- Job: one of two members that carry the bed of a linear axis between the side walls of a desktop machine, and hold those walls parallel, 598 mm apart.
- Datum: mid-length and mid-width, on the seat under the bed. x runs across the machine, y rearward.
- Bed: 6.6 mm holes at x ±82, y 0; a hole for a 5 mm dowel at x 82, y 12.
- Each side wall: 6.6 mm holes at y ±10 and a 5 mm dowel hole at y 0, all 10 mm below the seat.
- Two deck tubes, 30 mm wide, cross at x ±175. Their undersides lie 1 mm below the seat, with an M4 screw each at y 0.
- Load: up to 250 N downward, shared by the two bed bolts.
- Room: wiring begins 25 mm below the seat.
- Indoors; 1,200 a year.

The wiring leaves 25 mm of height, so I take 40 x 20 mm flat bar in 6061-T6. Each bed bolt brings 125 N, 217 mm from the wall. That bends the bar with 27 N m, about 12 MPa beside the bolt's thread. Strength is ample, but stiffness is not: the middle sags 0.12 mm if the walls hold the ends rigidly, and 0.54 mm if they let them tilt. The next stock height, 25 mm, would touch the wiring.

The length sets the walls parallel, so the bar is sawn 0.5 mm long and its ends are milled. Each end has two M6 threads, 16 mm deep, and a reamed seat between them for a pressed dowel. A third dowel beside the right bed bolt places the bed. The deck tubes lie in two cross pockets, 30.5 mm wide and 1 mm deep, with an M4 thread in each.

CAD program (build123d, mm):

```python
"""Cross member."""

import math
from collections import namedtuple
from build123d import *

UP = (0, 0, 1)
BOTH = (-1, 1)
HOME = Location()
PITCH = {3: 0.5, 4: 0.7, 5: 0.8, 6: 1.0}
TAP_DRILL = {3: 2.5, 4: 3.3, 5: 4.2, 6: 5.0}
CLEARANCE = {3: 3.4, 4: 4.5, 5: 5.5, 6: 6.6}
COUNTERBORE = {3: 6, 4: 7.5, 5: 9.5, 6: 11}
COUNTERSINK = 2.24  # ISO 10642 head, in thread diameters
DOWEL = {4: (10, 4), 5: (12, 6), 6: (16, 6)}  # ISO 2338 m6: length, and how far it stands out
DOWEL_FIT = 0.02
LEAD_IN = 0.3
Holes = namedtuple("Holes", "kind size way points depth sink", defaults=[0])


def turned(place, way):
    return tuple(round(v, 6) + 0.0 for v in (place * Pos(way)).position - place.position)


def carried(place, point):
    return tuple(round(v, 4) + 0.0 for v in (place * Pos(point)).position)


def mating(holes, places, into, kind, depth, gap=0):
    """The holes in the piece that stands at into, in line with those of the pieces that stand at places."""
    shifts = [into.inverse() * place for place in places]
    exits = [Vector(p) - Vector(holes.way) * (holes.depth + gap) for p in holes.points]
    return Holes(kind, holes.size, turned(shifts[0], holes.way), [carried(s, p) for s in shifts for p in exits], depth)


def pinned(d, way, points, wall=0):
    """The holes that dowels are pressed into: blind, or through a wall."""
    return Holes("ream" if wall else "blind ream", d - DOWEL_FIT, way, points, wall or DOWEL[d][0] - DOWEL[d][1])


BASE_HALF = 325
DECK_Z = 125
SHEET_T = 2
SIDE_W = 26
SIDE_INNER = 6
SIDE_IN = BASE_HALF - SIDE_W
CROSS_W, CROSS_H, CROSS_Y, CROSS_TOP = 40, 20, (70, 440), 94
DECK_SEAM = 175
BEARER_W, BEARER_WALL = 30, 3  # a square tube under each seam of the deck
BEARER_SEAT = CROSS_TOP - (DECK_Z - SHEET_T - BEARER_W)
BED_BOLT = 82
AT_CROSS = [Pos(0, y, CROSS_TOP) for y in CROSS_Y]
AT_BEARERS = [Pos(s * DECK_SEAM, 0, DECK_Z - SHEET_T) for s in BOTH]
CROSS_SCREWS = {s: Holes("counterbore", 6, (s, 0, 0), [(s * BASE_HALF, y + j * 10, CROSS_TOP - CROSS_H / 2) for y in CROSS_Y for j in BOTH],
                         SIDE_W, SIDE_W - SIDE_INNER) for s in BOTH}
BEARER_SCREWS = Holes("counterbore", 4, UP, [(0, y, 0) for y in CROSS_Y], BEARER_W, BEARER_W - BEARER_WALL)
CROSS_PINS = {s: pinned(5, (s, 0, 0), [(s * SIDE_IN, 0, -CROSS_H / 2)]) for s in BOTH}
BED_PIN = pinned(5, UP, [(BED_BOLT, 12, 0)])
CROSS_HOLES = [*(mating(CROSS_SCREWS[s]._replace(points=CROSS_SCREWS[s].points[:2]), [HOME], AT_CROSS[0], "thread", 16) for s in BOTH),
               Holes("through thread", 6, UP, [(s * BED_BOLT, 0, 0) for s in BOTH], CROSS_H),
               mating(BEARER_SCREWS._replace(points=BEARER_SCREWS.points[:1]), AT_BEARERS, AT_CROSS[0], "thread", 11), *CROSS_PINS.values(), BED_PIN]


def block(x0, x1, y0, y1, z0, z1, mode=Mode.ADD):
    with Locations(((x0 + x1) / 2, (y0 + y1) / 2, (z0 + z1) / 2)):
        Box(abs(x1 - x0), abs(y1 - y0), abs(z1 - z0), mode=mode)


def hole_profile(holes):
    size, depth = holes.size, holes.depth
    r = CLEARANCE[size] / 2 if holes.kind in ("clear", "counterbore", "countersink") else size / 2
    mouth = [(r + LEAD_IN, 0), (r, -LEAD_IN)] if "ream" in holes.kind else [(r, 0)]
    if holes.kind in ("thread", "blind ream"):
        core, run_out = (TAP_DRILL[size] / 2, 2.5 * PITCH[size]) if holes.kind == "thread" else (r, 1)
        return mouth + [(r, -depth), (core, -depth), (core, -depth - run_out), (0, -depth - run_out - core / math.tan(math.radians(70)))]
    if holes.kind == "counterbore":
        mouth = [(COUNTERBORE[size] / 2, 0), (COUNTERBORE[size] / 2, -holes.sink), (r, -holes.sink)]
    if holes.kind == "countersink":
        mouth = [(COUNTERSINK * size / 2, 0), (r, r - COUNTERSINK * size / 2)]
    return mouth + [(r, -depth), (0, -depth)]


def drill(*table):
    for holes in table:
        half = Face(Wire.make_polygon([(r, 0, z) for r, z in [(0, 0)] + hole_profile(holes)]))
        with Locations(*[Plane(p, z_dir=holes.way) for p in holes.points]):
            add(Solid.revolve(half, 360, Axis.Z), mode=Mode.SUBTRACT)


with BuildPart() as member:
    block(-SIDE_IN, SIDE_IN, -CROSS_W / 2, CROSS_W / 2, -CROSS_H, 0)
    with BuildSketch(), GridLocations(2 * DECK_SEAM, 0, 2, 1):
        Rectangle(BEARER_W + 0.5, CROSS_W)
    extrude(amount=-BEARER_SEAT, mode=Mode.SUBTRACT)
    drill(*CROSS_HOLES)

result = member.part
```
